This is the walking surface of an exoskeleton's foot, under an aluminium foot plate.

- Datum: the middle of the shoe's width and the ankle axis; x outward, y backward.
- The plate is 111 mm wide, from y = −193 to 93, with rounded corners. On the outer side an ear reaches x = 105 between y = −40 and 30, under the leg's support.
- The plate's underside is flat but hollowed by pockets, and has countersunk screw heads. These must be closed against dirt.
- Strap anchors stand round the plate; their inner faces are at x = ±63.5 and, at the heel, y = 101. The sole should not show beyond them.
- Load: 1,250 N on the ball of the foot.
- Floors: smooth clinic floors, sometimes damp from cleaning.
- Every millimetre of height lifts the wearer; 5 mm is the most.
- Worn soles are replaced. 60 a year, for left and right feet.

It needs grip, a soft edge and a closed underside, in little height. Natural rubber grips smooth floors well while they are dry. It is cut from 3 mm sheet, ribbed on one face, which needs no mould.

The outline follows the plate with 7.5 mm to spare round the shoe: 126 mm wide and 301 mm long. At the toe the rubber therefore meets a step or a door frame before the plate's edge does, yet it stays 0.5 mm inside the strap anchors. At the ear's outer end it stops level with the metal at x = 105.

The walking face has grooves 1 mm deep and 2 mm wide, every 6 mm, running across the foot and open at its edges. A plain face cannot let water out from under it: on a damp floor it can slip, and the wearer with it. The grooves leave 2 mm of rubber over them and add no height. They drain only while they are open, so a sole is renewed before they are worn flat. The upper face stays plain for the glue. With two plain faces the same piece, turned over, would fit the other foot; with grooves it does not, so left and right soles are cut as mirror images, 30 of each a year. The program builds the left one. There are no holes: the sheet is glued on after the plate's screws are tight and covers their heads and the pockets. To reach those screws the sole has to be peeled off, which I accept for a part that is renewed anyway.

The part in FreeCAD (millimetres):

```python
"""Left sole; the right one is its mirror image."""

import math
import FreeCAD as App
import Part
from FreeCAD import Vector

OUTPUT_U = {"knee": 203, "hip": 235}  # faces of the output levers' arms
LEVER_PAD = {"knee": 2, "hip": 10}
BAR_T = 16
ANKLE_U = OUTPUT_U["knee"] + LEVER_PAD["knee"] + BAR_T
STIRRUP_Z = (-5, 10)
EAR_Y = (-74, -40, 30)
FOOT_U, FOOT_HALF, TOE_Y, HEEL_Y = 128, 55.5, -193, 93
SOLE_T = 3
GROOVE_W, GROOVE_DEPTH, GROOVE_PITCH = 2, 1, 6  # in the walking face, z = 0


def outline(points):
    """The face inside corners (x, y, radius)."""
    corners = []
    for k, (x, y, r) in enumerate(points):
        here = Vector(x, y, 0)
        back, ahead = ((Vector(q[0], q[1], 0) - here).normalize() for q in (points[k - 1], points[(k + 1) % len(points)]))
        half = back.getAngle(ahead) / 2
        middle = here + (back + ahead).normalize() * (r / math.sin(half) - r)
        corners.append((here + back * (r / math.tan(half)), middle, here + ahead * (r / math.tan(half))))
    edges = []
    for a, b in zip(corners, corners[1:] + corners[:1]):
        edges.append(Part.Arc(*a).toShape())
        if (a[2] - b[0]).Length > 1e-6:
            edges.append(Part.LineSegment(a[2], b[0]).toShape())
    return Part.Face(Part.Wire(edges))


def footprint(more=0):
    w = FOOT_HALF + more
    return [(-w, HEEL_Y + more, 38), (-w, TOE_Y - more, 44), (w, TOE_Y - more, 56), (w, HEEL_Y + more, 38)]


def foot_outline(s, more=0):
    """With the ear under the stirrup."""
    w, tip = FOOT_HALF + more, ANKLE_U + STIRRUP_Z[1] + 2 - FOOT_U
    points = footprint(more)[:3] + [(w, EAR_Y[0], 18), (tip, EAR_Y[1], 4), (tip, EAR_Y[2], 4), (36, HEEL_Y + more, 38)]
    return [(s * x, y, r) for x, y, r in points]


p = outline(foot_outline(1, 7.5)).extrude(Vector(0, 0, SOLE_T))
grooves = []
for y in range(TOE_Y - 1, HEEL_Y + 2, GROOVE_PITCH):  # they run out at both edges, to drain water
    grooves.append(Part.makeBox(240, GROOVE_W, GROOVE_DEPTH, Vector(-120, y - GROOVE_W / 2, 0)))

result = p.cut(grooves)
Part.show(result)
```
